A pallet shuttle's wheel sits on the end of a stepped axle. Between the axle's shoulder and the wheel, a thin guard disc and this part are clamped in one stack.

- Datum: the axle's shoulder. The disc, 2 mm thick with a 36 mm bore, lies against it.
- The wheel hub's inner face must stand 30 mm from the shoulder. The hub has a 30 mm bore and is 88 mm across.
- The axle is 34.97 mm in diameter from the shoulder to 29 mm out.
- One M8 screw in the axle's end clamps the stack with up to 15 kN.
- The part turns with the axle, and passes no torque.
- Cold store, down to -25 °C, with some damp.
- 1,600 a year.

The stack fixes the length: 30 mm less the 2 mm disc leaves 28 mm. It is a plain sleeve, so I turn it from free-cutting steel tube and black it.

The bore is 35.1 mm, which slides over the 34.97 mm seat by hand and still centres the sleeve. The axle's seat stops 1 mm short of the hub, so the screw's force goes through the sleeve and not into the axle's step.

What is left to choose is the outside. At 43 mm, with 0.5 mm chamfers, each end face bears between 36.1 and 42 mm, about 360 mm². Under 15 kN that is 41 MPa, low for this steel. The faces also press the disc all round, just outside its bore.

CAD program (FreeCAD, mm):

```python
"""Wheel spacer. z = 0 is its end on the guard disc, 2 mm out from the axle's shoulder; z points toward the wheel."""

import FreeCAD as App
import Part
from FreeCAD import Vector

HALF_W = 435
WHEEL_X = 468
DISC_T = 2
DISC_X = HALF_W + 3
DISC_SEAT_D = 35


def ring(bore, outside, length, edge=0.5):
    """A sleeve with broken edges."""
    a, b = bore / 2, outside / 2
    sleeve = Part.makeCylinder(b, length).cut(Part.makeCylinder(a, length))
    rims = [e for e in sleeve.Edges if isinstance(e.Curve, Part.Circle)]
    return sleeve.makeChamfer(edge, rims)


result = ring(DISC_SEAT_D + 0.1, DISC_SEAT_D + 8, WHEEL_X - DISC_X - DISC_T)
Part.show(result)
```
